Between two columns 444 mm apart, this beam guides a tool carriage that hangs 90 N at 184 mm in front of the beam's back. From the middle of that back: two 12 mm miniature rails, 410 long with M3 screws at 25 pitch, lie 27 mm above and below, seats 8 mm forward, and must be parallel without gauging; a stepper (38.1 pilot, M4 on a 47.14 square) sits behind at 186 mm right, and a belt tensioner 25 mm wide slides 6 mm forward around 186 mm left. The carriage's foot, 79.4 mm high, goes in from the front and runs inside the beam, 21 to 26 mm forward; in front of that the carriage is 67 mm high, and its 7 mm wings leave above and below from 54 mm forward, in front of which a cover is fixed at 63 mm. Each column has M4 screw holes 43.5 mm above and below, 4.2 and 34 mm forward, and room for two 4 mm dowels. The tensioner's two M4 screws are 199.5 mm left, 8.25 mm above and below. A block 12 mm thick stands inside each end on two countersunk M4 screws from behind, 216 mm out and 26 mm above and below. A cable duct and a motor cover are held to the back by M3 screws 40 mm below, at 190 and 40 mm left and 115, 163 and 205 mm right. At 38 mm above, the back takes an M4 earth screw 175 mm right and passes a sensor's lead through a 5.5 mm hole 206.5 mm right. The nozzle, up to 236 mm below the centre, may shift 0.2 mm as the carriage crosses; 300 a year.

The carriage runs inside and leaves at the front, so the beam is an open channel: extruded 6063, 96 mm high and 53 mm deep, with 4 mm walls. The end screws need threads at 34 mm, and ribs inside the walls provide them. They are 80 mm apart, so the carriage's foot goes in between them with 0.3 mm on each side. The mouth of an extruded channel can vary by more than that, so the profile's drawing must ask for 80 to 81 mm there.

The rail seats are extruded 1.5 mm high and milled between the rails' outer edges, 66 mm apart. What stays is a shoulder for each rail, true to its seat. A 28 mm groove takes the tensioner.

An open channel is weak in twist. The load gives 16.6 N m, or 180 N on each wall, 92 mm apart. With firmly held ends each wall bends about 0.02 mm, which tilts the carriage by 0.5 mrad and moves the nozzle about 0.12 mm back and 0.09 mm down, 0.15 mm in all. That depends on the end joints, with four M4 screws and two dowels each, and has to be measured.

CAD program (FreeCAD, mm):

```python
"""Beam. The origin is in the middle of its back; x points right, y up and z forward, so UP and DOWN below mean forward and back."""

import math

import FreeCAD as App
import Part
from FreeCAD import Vector

UP = Vector(0, 0, 1)
DOWN = Vector(0, 0, -1)
RIGHT = Vector(1, 0, 0)
LEFT = Vector(-1, 0, 0)
PITCH = {3: 0.5, 4: 0.7, 5: 0.8, 6: 1, 10: 1.5}
CLEAR = {3: 3.4, 4: 4.5, 5: 5.5, 6: 6.6}
HEADS = {"Cap": {3: (5.5, 3, 2.5), 4: (7, 4, 3), 5: (8.5, 5, 4), 6: (10, 6, 5)},
         "Button": {3: (5.7, 1.65, 2), 4: (7.6, 2.2, 2.5), 5: (9.5, 2.75, 3)},
         "Flat": {3: (6.72, 1.86, 2), 4: (8.96, 2.48, 2.5)}}
PIN_L = 12
PIN_PRESS = 3.99
PIN_DEEP = PIN_L / 2 + 1
BASE_W = 444
WEB, PAD, GROOVE_W, SEAT_STOCK, END_PIN = 6, 8, 28, 1.5, (35.5, 4)  # the stock is left standing beside each rail as its datum shoulder
MODULE_W, MODULE_H, MODULE_WALL, PORT_Y, PORT_Z, PORT_D = 96, 53, 4, 43.5, (4.2, 34), 7
RAILS = {12: (12, 8, 10, 25, 13, 3, 27, 34.7, 21.7, 15, 20, 3.5), 15: (15, 10, 12.6, 40, 16, 4, 32, 42.1, 26.7, 20, 25, 4)}
MOTOR_HOLES = 47.14
MOTOR_PILOT = 38.1
SENSOR_WAY_D = 5.5
TENSIONER_SLOT = (-13.5, 8.25)
X_RAIL_L = 410
X_RAIL_Y = 27
X_IDLER = -186
X_MOTOR = 186
X_END_T = 12
X_END_SCREW = 26
X_LEAD = (206.5, 38)
X_EARTH = (175, 38)
X_SEAT_HALF = X_RAIL_Y + RAILS[12][0] / 2
DUCT_SCREW_Y = -40
DUCT_SCREWS = (-190, -40, 115)
MOTOR_COVER_SCREWS = (163, 205)


def mid(size):
    return -size / 2, size / 2


def both(*values):
    return [side * value for value in values for side in (-1, 1)]


def grid(xs, ys, zs):
    """All points with these coordinates; each is a number or a list."""
    xs, ys, zs = ([v] if isinstance(v, (int, float)) else v for v in (xs, ys, zs))
    return [Vector(x, y, z) for x in xs for y in ys for z in zs]


def block(x, y, z):
    """A block between these limits."""
    return Part.makeBox(abs(x[1] - x[0]), abs(y[1] - y[0]), abs(z[1] - z[0]), Vector(min(x), min(y), min(z)))


def outline(x, corners):
    """A face square to the x axis through corners (y, z) or (y, z, radius)."""
    points = [Vector(x, c[0], c[1]) for c in corners]
    count = len(points)
    starts, ends, arcs = [], [], []
    for k, (p, corner) in enumerate(zip(points, corners)):
        start, end, arc = p, p, None
        if len(corner) > 2:
            radius = corner[2]
            back = (points[k - 1] - p).normalize()
            ahead = (points[(k + 1) % count] - p).normalize()
            half = back.getAngle(ahead) / 2
            start = p + back * (radius / math.tan(half))
            end = p + ahead * (radius / math.tan(half))
            middle = p + (back + ahead).normalize() * (radius / math.sin(half) - radius)
            arc = Part.Arc(start, middle, end).toShape()
        starts.append(start)
        ends.append(end)
        arcs.append(arc)
    edges = []
    for k in range(count):
        if arcs[k]:
            edges.append(arcs[k])
        edges.append(Part.LineSegment(ends[k], starts[(k + 1) % count]).toShape())
    return Part.Face(Part.Wire(edges))


def mirrored(half):
    """The corners of a section that is symmetric about y = 0."""
    return half + [(-c[0], *c[1:]) for c in half[::-1]]


def holes(body, points, way, d, depth, counterbore=None, countersink=None, point=False):
    """Holes into a face that looks toward way; counterbore is (diameter, depth)."""
    into = way * -1
    body = body.cut([Part.makeCylinder(d / 2, depth, p, into) for p in points])
    if counterbore:
        body = body.cut([Part.makeCylinder(counterbore[0] / 2, counterbore[1], p, into) for p in points])
    if countersink:
        body = body.cut([Part.makeCone(countersink / 2, d / 2, (countersink - d) / 2, p, into) for p in points])
    if point:
        body = body.cut([Part.makeCone(d / 2, 0, 0.3 * d, p + into * depth, into) for p in points])
    return body


def tapped(body, points, way, size, depth):
    """Blind tapped holes, drilled three pitches deeper than the thread."""
    return holes(body, points, way, size - PITCH[size], depth + 3 * PITCH[size], counterbore=(size, depth), point=True)


def reamed(body, points, way, d):
    """Blind holes for half of a small dowel."""
    return holes(body, points, way, d, PIN_DEEP, countersink=d + 0.6, point=True)


def rail_holes(size, length, x=0):
    pitch = RAILS[size][3]
    count = int((length - 10) // pitch) + 1
    return [x + (k - (count - 1) / 2) * pitch for k in range(count)]


def motor_holes(x, y, z):
    return grid([x + a for a in mid(MOTOR_HOLES)], [y + b for b in mid(MOTOR_HOLES)], z)


def belt_drive_holes(body, motor, idler):
    """Motor seat and tensioner holes in the web of a module."""
    body = holes(body, [Vector(motor, 0, PAD)], UP, MOTOR_PILOT + 0.1, PAD)
    body = holes(body, motor_holes(motor, 0, PAD), UP, 4, PAD)
    return holes(body, grid(idler + TENSIONER_SLOT[0], both(TENSIONER_SLOT[1]), WEB), UP, 4, WEB)


def module_bar(length):
    """The extruded section; the rail seats are extruded with stock."""
    half, inside, rib = MODULE_W / 2, MODULE_W / 2 - MODULE_WALL, PORT_Y - PORT_D / 2
    section = outline(-length / 2, mirrored([(half, 0, 1), (half, MODULE_H / 2 - 1), (half - 0.8, MODULE_H / 2), (half, MODULE_H / 2 + 1), (half, MODULE_H, 1), (inside, MODULE_H, 1),
                                             (inside, PORT_Z[1] + PORT_D / 2 + 2), (rib, PORT_Z[1] + PORT_D / 2, 1), (rib, PORT_Z[1] - PORT_D / 2, 1), (inside, PORT_Z[1] - PORT_D / 2 - 2),
                                             (inside, PAD + SEAT_STOCK), (GROOVE_W / 2, PAD + SEAT_STOCK), (GROOVE_W / 2, WEB + SEAT_STOCK)]))
    return section.extrude(Vector(length, 0, 0))


def module_body(length, seat_half, groove):
    """The section with its seats milled and its ends faced, tapped and reamed."""
    body = module_bar(length)
    body = body.cut(block(mid(length), mid(2 * seat_half), (PAD, PAD + SEAT_STOCK)))
    body = body.cut(block(mid(length), groove, (WEB, PAD))).removeSplitter()
    for x, way in ((-length / 2, LEFT), (length / 2, RIGHT)):
        body = tapped(body, grid(x, both(PORT_Y), PORT_Z), way, 4, 12)
        body = reamed(body, grid(x, both(END_PIN[0]), END_PIN[1]), way, PIN_PRESS)
    return body


beam = module_body(BASE_W, X_SEAT_HALF, mid(GROOVE_W))
beam = belt_drive_holes(beam, X_MOTOR, X_IDLER)
beam = holes(beam, grid(rail_holes(12, X_RAIL_L), both(X_RAIL_Y), PAD), UP, 3, PAD)
beam = holes(beam, grid(both(BASE_W / 2 - X_END_T / 2), both(X_END_SCREW), 0), DOWN, CLEAR[4], PAD, countersink=HEADS["Flat"][4][0])
beam = holes(beam, [Vector(*X_LEAD, 0)], DOWN, SENSOR_WAY_D, PAD + SEAT_STOCK)
beam = holes(beam, [Vector(*X_EARTH, 0)], DOWN, 4, PAD + SEAT_STOCK)  # earth screw
beam = holes(beam, grid(DUCT_SCREWS + MOTOR_COVER_SCREWS, DUCT_SCREW_Y, 0), DOWN, 3, PAD + SEAT_STOCK)

result = beam.removeSplitter()
Part.show(result)
```
